Fixed half of the clamp that holds a welding torch on a robot's bracket. The datum is a point on the torch's axis; z runs along the torch toward the nozzle.

- Torch: 30 mm round from z −35 to 22.5, then a 35 mm shoulder. A keyway, 5 mm wide, 7 mm long and 5.5 mm deep, faces the bracket at z 0.
- Bracket: flat face 34 mm from the axis, 25 mm wide. Two M8 screws at z ±11 reach 12 mm past it. A 5 mm hole and a 5 mm slot, both 5.5 mm deep, lie 7.5 mm to one side at z ±17.
- Loose half: four M4 screws, 19.25 mm either side of the axis at z ±14, reach 9 mm past the axis toward the bracket. The halves must not touch when tight.
- Load: a 1.1 kg torch and 50 N of pull from its lead.
- A changed torch must point the same way without new teaching. 300 a year.

The torch has to point the same way each time, so pins and faces set its direction and the screws only clamp.

The saddle is milled from 6061 bar, 48 mm wide and 44 mm long. That stops 0.5 mm short of the torch's shoulder when the dowel stands midway in the keyway. A half-round 30 mm bed holds the torch. In its floor a reamed hole, 7 mm deep, takes a 5 mm dowel that enters the keyway and sets the neck's direction. The split face lies 0.5 mm below the axis, which leaves a gap for the screws to close on.

Two more reamed holes in the back take dowels for the bracket's hole and slot. The M8 threads are 14 mm deep and blind, so they don't break into the bed. The M4 threads are 10 mm deep. Large chamfers bring the back down to the bracket's 25 mm.

The dowel doesn't set the torch along its axis. The keyway would let the torch slide 1 mm toward the nozzle and the shoulder 0.5 mm back, so a changed torch could sit 1.5 mm from the old one's place and would need new teaching. So each torch, the first one too, is pushed back until its shoulder meets the saddle, and held there while the M4 screws are tightened. The keyway leaves room for that.

CAD program (FreeCAD, mm):

```python
"""Torch saddle."""

import FreeCAD as App
import Part
from FreeCAD import Vector

PITCH = {2: 0.4, 2.5: 0.45, 3: 0.5, 4: 0.7, 5: 0.8, 6: 1, 8: 1.25, 10: 1.5, 12: 1.75, 16: 2, 20: 2.5}
MOUNT_PIN = 5
PIN_SEAT = 7
SADDLE_PINS = (7.5, 34)
BRACKET_WIDTH = 25
TORCH_D = 30
CLAMP_WIDTH, CLAMP_LENGTH, CLAMP_BACK, CLAMP_GAP = 48, 44, 34, 1
CLAMP_SCREWS, LEG_SCREWS = (38.5, 28), 22


def drilled(d, depth, kind):
    """Diameter and depth that the drill leaves."""
    if kind == "tap":
        return round(round((d - PITCH[d]) / 0.05) * 0.05, 2), depth + 2 * PITCH[d]
    return d - 0.2, depth + 1


def drill(places, out, d, depth, kind, above=0):
    """Like blind holes, as solids to cut. Each place lies at a hole's mouth and out looks out of the metal. A tapped hole is drawn at the thread's outside."""
    core, deep = drilled(d, depth, kind)
    holes = []
    for place in places:
        hole = Part.makeCylinder(d / 2, depth + above, place + out * above, -out)
        end = Part.makeCylinder(core / 2, deep - depth, place - out * depth, -out)
        tip = Part.makeCone(core / 2, 0, 0.18 * core, place - out * deep, -out)
        holes.append(hole.multiFuse([end, tip]))
    return holes


def clamp_outline():
    """The saddle's half of the torch clamp, before the torch's bed is cut."""
    front, back, y = -CLAMP_GAP / 2, -CLAMP_BACK, CLAMP_WIDTH / 2
    c = (CLAMP_WIDTH - BRACKET_WIDTH) / 2
    z = -CLAMP_LENGTH / 2
    corners = [(front, -y), (front, y), (back + c, y), (back, y - c), (back, c - y), (back + c, -y), (front, -y)]
    return Part.Face(Part.makePolygon([Vector(px, py, z) for px, py in corners]))


FORWARD, BACKWARD = Vector(1, 0, 0), Vector(-1, 0, 0)

clamp_screw_places = [Vector(-CLAMP_GAP / 2, sy * CLAMP_SCREWS[0] / 2, sz * CLAMP_SCREWS[1] / 2) for sy in (-1, 1) for sz in (-1, 1)]
TORCH_KEY = Vector(-TORCH_D / 2, 0, 0)  # a dowel in the saddle's bed, which sets the way that the neck points
back = [Vector(-CLAMP_BACK, 0, z * LEG_SCREWS / 2) for z in (-1, 1)]
saddle_pin_places = [Vector(-CLAMP_BACK, SADDLE_PINS[0], side * SADDLE_PINS[1] / 2) for side in (1, -1)]

half = clamp_outline().extrude(Vector(0, 0, CLAMP_LENGTH))  # the torch's shoulder is pushed back against the end toward the nozzle
half = half.cut(Part.makeCylinder(TORCH_D / 2, CLAMP_LENGTH, Vector(0, 0, -CLAMP_LENGTH / 2)))

holes = drill(clamp_screw_places, FORWARD, 4, 10, "tap")
holes += drill([TORCH_KEY], FORWARD, MOUNT_PIN, PIN_SEAT, "ream", above=0.5)
holes += drill(back, BACKWARD, 8, 14, "tap")
holes += drill(saddle_pin_places, BACKWARD, MOUNT_PIN, PIN_SEAT, "ream")
for hole in holes:
    half = half.cut(hole)

result = half.removeSplitter()
Part.show(result)
```
